The armature is the moving iron of a small air valve: a coil pulls it off a nozzle and onto a core. In mm, from the core's pole face, z 0, along the axis.
- Travel 0.3. At rest a nozzle's 1 mm rim at z 18.74 presses 0.06 into a rubber face on the armature; pulled in, a like rim on the core, 0.06 proud, does the same at the other end.
- It slides in a 5.2 bore that ends at z 13.8. Above that is a chamber at least 8.5 wide.
- A spring, 7 outside and 6.1 inside, stands on the bore's end and is 4 long at rest, with 1.1 N.
- For hand operation a 1.4 mm tip presses down on the armature 3.4 off the axis.
- Air from the chamber must pass to the core; the nozzle's bore is 0.7.
- Damp air at 8 bar; 160,000 a year.

Magnetic, rustproof and round: the armature is turned from 430 stainless bar, a ferritic grade, so it needs no plating that would wear in the bore.

It is 5 mm across, 0.1 mm clear all round, and 18.5 mm long, which leaves the 0.3 mm of travel. A flange of 8.2 mm at the nozzle end takes the spring and reaches far enough out for the hand tip. A 6 mm step under it centres the spring.

Both ends need rubber. Each has a pocket 2.3 mm wide and 1.6 mm deep, joined by a 1.6 mm hole, so both faces can be moulded as one piece that cannot fall out. The rubber ends flush with the metal, and the rims give the 0.06 mm of bite.

A flat milled 0.7 mm deep lets air past. It opens about 1.7 mm², four times the nozzle's 0.38 mm². It runs 15.5 mm from the pole, beyond the end of the bore.

CAD program (build123d, mm):

```python
"""Armature. Here z 0 is its own pole face, which at rest stands 0.3 above the core's."""

from build123d import *

ARMATURE_D = 5
ARMATURE_L = 18.5
ARMATURE_FLANGE = (8.2, 1)
ARMATURE_FLAT = (1.8, 15.5)
SPRING_SEAT = (6, 0.8)
POLE_CHAMFER = 0.3
PAD_D, PAD_L, PAD_TIE = 2.3, 1.6, 1.6  # both pads are moulded into the armature as one, flush with its ends
UP, DOWN = (Align.CENTER, Align.CENTER, Align.MIN), (Align.CENTER, Align.CENTER, Align.MAX)


def make_seat_pad():
    with BuildPart() as pad:
        Cylinder(PAD_TIE / 2, ARMATURE_L, align=UP)
        with Locations((0, 0, 0), (0, 0, ARMATURE_L - PAD_L)):
            Cylinder(PAD_D / 2, PAD_L, align=UP)
    return pad.part


with BuildPart() as armature:
    Cylinder(ARMATURE_D / 2, ARMATURE_L, align=UP)
    chamfer(armature.edges().group_by(Axis.Z)[0], POLE_CHAMFER)
    with Locations((0, 0, ARMATURE_L)):
        Cylinder(ARMATURE_FLANGE[0] / 2, ARMATURE_FLANGE[1], align=DOWN)
        Cylinder(SPRING_SEAT[0] / 2, ARMATURE_FLANGE[1] + SPRING_SEAT[1], align=DOWN)
    with Locations((ARMATURE_FLAT[0], 0, 0)):  # lets air pass to the core
        Box(ARMATURE_D, ARMATURE_D, ARMATURE_FLAT[1], align=(Align.MIN, Align.CENTER, Align.MIN), mode=Mode.SUBTRACT)
    add(make_seat_pad(), mode=Mode.SUBTRACT)

result = armature.part
```
